Each end of a mobile robot has a rubber safety edge on a rail, with only a thin plastic skirt behind it. This part backs the rail so that a bump doesn't push the skirt in. Datum: the robot's centre, x toward the end concerned, heights from the floor.

- Skirt: inner face of radius 437 about (−90, 0).
- Rail: three M3 screws at height 58, pointing at that centre, at −20°, 0° and 20°. They reach about 8.5 mm in.
- Support: two Ø25 posts at (318, ±105) end at height 64. An M8 screw through each reaches 10 mm lower.
- Two castors swivel about (225, ±158) and sweep a radius of 70.
- Back the skirt out to about y = ±215.
- Load: 300 N inward at any point.

Volume: 20 a year.

The skirt is an arc, so the backing is a flat arc too, laser-cut from 12 mm aluminium plate. A bent bar would need a rolling set-up and would follow the skirt less closely. The outer radius is 436.8, 0.2 mm inside the skirt.

At 12 mm thick the plate lies between heights 52 and 64. The M3 threads enter the middle of its edge and the M8 screws get 10 mm of thread, with no nuts to hold.

The arc is 26 mm wide, but the castors need room, so I cut a radius of 75 round each swivel axis. That leaves 5 mm of air and narrows the arc to 9.4 mm. With 300 N at the very end, the stress beside the cut-out is about 50 MPa, far below what 6061-T6 stands.

The part in CadQuery (millimetres):

```python
"""Bumper bow. x and y run from the robot's centre; z = 0 is the plate's underside, 52 above the floor."""

import cadquery as cq

END_RADIUS = 440
COVER_T = 3  # wall of the thermoformed skirt
SKIRT_NOSE = 350
NOSE_RAIL_SCREWS = (-20, 0, 20)  # angles along the end's arc
BOW_W, BOW_T, BOW_HALF = 26, 12, 215  # backs the bumper round each end
BOW_POST_AT = (318, 105)
CASTOR_AT = (225, 158)
CASTOR_D = 80
CASTOR_TRAIL = 30
PITCH = {3: 0.5}
BOTH = (-1, 1)

SKIRT_CENTRE = (SKIRT_NOSE - END_RADIUS, 0)
FRONT_CASTORS = [(CASTOR_AT[0], t * CASTOR_AT[1]) for t in BOTH]
BOW_POSTS = [(BOW_POST_AT[0], s * BOW_POST_AT[1]) for s in BOTH]
BOW_RADIUS = END_RADIUS - COVER_T - 0.2


def nose_rail_hole(angle, m=3, thread=11):
    """A blind tapped hole from the bow's outer face towards the centre of its arc."""
    r = m / 2
    core = r - PITCH[m] / 2
    depth = thread + 3 * PITCH[m]
    return (
        cq.Workplane("XY", origin=(*SKIRT_CENTRE, BOW_T / 2))
        .polyline([
            (BOW_RADIUS + 0.5, 0),
            (BOW_RADIUS + 0.5, r),
            (BOW_RADIUS - thread, r),
            (BOW_RADIUS - thread, core),
            (BOW_RADIUS - depth, core),
            (BOW_RADIUS - depth - 0.6 * core, 0),
        ])
        .close()
        .revolve(360, (0, 0, 0), (1, 0, 0))
        .rotate((*SKIRT_CENTRE, 0), (*SKIRT_CENTRE, 1), angle)
    )


ends = cq.Workplane("XY").box(END_RADIUS, 2 * BOW_HALF, BOW_T, centered=(False, True, False))
# room for the castors to swivel
castors = cq.Workplane("XY").pushPoints(FRONT_CASTORS).circle(CASTOR_TRAIL + CASTOR_D / 2 + 5).extrude(BOW_T)
posts = cq.Workplane("XY").pushPoints(BOW_POSTS).circle(8 / 2).extrude(BOW_T)  # M8, through

result = (
    cq.Workplane("XY", origin=(*SKIRT_CENTRE, 0))
    .circle(BOW_RADIUS)
    .circle(BOW_RADIUS - BOW_W)
    .extrude(BOW_T)
    .intersect(ends)
    .cut(castors)
    .cut(posts)
)
for angle in NOSE_RAIL_SCREWS:
    result = result.cut(nose_rail_hole(angle))
```
